- Two ABS cover halves, 3 mm thick, butt on each flank of a robot's body with a 1.5 mm gap. This part backs the gap from inside and keeps the two faces level.
- It is fixed to the rear half only; the front half must come off and slide back over it.
- Seen from above, both inner faces fall away from the seam by 3 degrees. Going up, the seam is straight and leans inward by 4 degrees.
- Datum is the floor. The part backs the length of seam between two frame tabs, from z 363 to z 723, which the rear half slides past as it goes on.
- Load: a hand pushing on the flank. Indoors, wiped with disinfectant.
- One on each flank, 300 a year.

The shell is ABS, so the strip is ABS too and can be bonded to it without a screw showing outside. It is 30 mm wide, which gives about 14 mm of overlap on each half.

A flat strip would touch the two sloping faces only at its outer edges and stand 15 × tan 3° = 0.8 mm off at the seam. So the outer face is a shallow roof that falls 6 degrees to each side. Its crest lies along the gap, and the wedge that opens towards the edges holds adhesive on one side and gives the front half an easy lead on the other. The strip is 3 mm thick at the crest and 1.4 mm at the edges.

The section is constant and both ends are square, so each piece is just sawn from bevelled strip. At 344 mm long it fits between the tabs, and the same piece serves both flanks.

CAD program (OpenSCAD, mm):

```openscad
// Lower seam strip. z = 0 is its foot, 372 above the floor; z runs up the seam, y points outward, and the crest is at y = 0.

$fn = 96;

SEAM_STRIP = [30, 3, 6];
LOWER_STRIP = [372, 344];

STRIP_EDGE = round(SEAM_STRIP[0] / 2 * tan(SEAM_STRIP[2]) * 100) / 100;
STRIP_SECTION = [
    [-SEAM_STRIP[0] / 2, -SEAM_STRIP[1]],
    [SEAM_STRIP[0] / 2, -SEAM_STRIP[1]],
    [SEAM_STRIP[0] / 2, -STRIP_EDGE],
    [0, 0],
    [-SEAM_STRIP[0] / 2, -STRIP_EDGE]
];
length = LOWER_STRIP[1];

module strip() {
    linear_extrude(height = length)
        polygon(STRIP_SECTION);
}

strip();
```
